A vacuum's roller needs an end piece that takes its drive. The user pulls the roller out to remove hair and pushes it back without seeing the joint.

Distances run outward from the end of the roller's core.

- Core: ABS tube, 24 across, with a 9 mm square bore. Four open slots in its rim hold loose blades, which must not slide out.
- A felt ring, 22 by 8.6 and 1.5 thick, lies between this part and the housing wall. It keeps hair out.
- Housing wall: 3.6 to 5.6, with a notch 10 wide.
- Drive pulley: mouth at 6.5, with a hexagon socket 6.25 across and 5.7 deep. A 45 degree countersink opens it to 8.4.

The roller shifts 5 mm along its axis to engage. The torque is 0.04 N m, or 0.08 when jammed, at 1,190 rpm. Yearly need: 60,000.

I mould the plug in ABS, the same plastic as the core, so it can be glued in. A square shank of 8.95, 8 mm long, carries the torque by its shape; the glue only keeps it from coming out.

A flange 28 across and 2 thick covers the core's slots and traps the blades. With the felt it takes up 3.5 of the 3.6 mm before the wall. A round neck of 8.4 fits the felt and passes the notch with 0.8 mm a side.

The hexagon is 5.9 across and 4.8 long, so 5 mm of shift frees it. Its end is a 45 degree cone. Cone and countersink centre each other, and the user only has to push and turn.

The plug is cored from the shank's side, 5 mm and then 2.6 mm across, to avoid sink marks. In a jam, 0.08 N m twists the hollow hexagon with about 2 MPa.

The model, in CadQuery:

```python
"""Drive plug. z runs outward along the roller from its middle; the core ends at z = 77."""

import math
import cadquery as cq

WALL = 2
DRAFT = 0.6  # degrees
ROLLER_L = 154
CORE_BORE = 9
HEX = 6
BELT_X = 83.2

PLUG_FLANGE = 28
PLUG_FACE = ROLLER_L / 2 + WALL


def level(z):
    return cq.Workplane("XY", origin=(0, 0, z))


def roller_plug():
    """Flange and square shank, at the end of the core."""
    flange = level(ROLLER_L / 2).circle(PLUG_FLANGE / 2).extrude(WALL)
    square = cq.Sketch().rect(CORE_BORE - 0.05, CORE_BORE - 0.05).vertices().fillet(0.8)
    shank = (
        level(ROLLER_L / 2)
        .placeSketch(square)
        .extrude(-8, taper=DRAFT)
        .faces("<Z")
        .chamfer(0.4)
    )
    return flange.union(shank)


boss = level(PLUG_FACE).circle(8.4 / 2).extrude(BELT_X - PLUG_FACE, taper=DRAFT)
drive = (
    level(BELT_X)
    .polygon(6, (HEX - 0.1) / math.cos(math.pi / 6))
    .extrude(4.8, taper=DRAFT)
)
lead = (
    cq.Workplane("XZ")
    .polyline([(HEX / 2 - 1, BELT_X + 4.8), (HEX, BELT_X + 4.8), (HEX, BELT_X + 0.8)])
    .close()
    .revolve(360, (0, 0), (0, 1))
)
bore = level(ROLLER_L / 2 - 8).circle(5 / 2).extrude(BELT_X - 2 - (ROLLER_L / 2 - 8), taper=DRAFT)
pilot = level(BELT_X - 2).circle(2.6 / 2).extrude(4.6, taper=DRAFT)

result = (
    roller_plug()
    .union(boss)
    .union(drive)
    .cut(lead)  # leads it into the pulley
    .cut(bore)
    .cut(pilot)
)
```
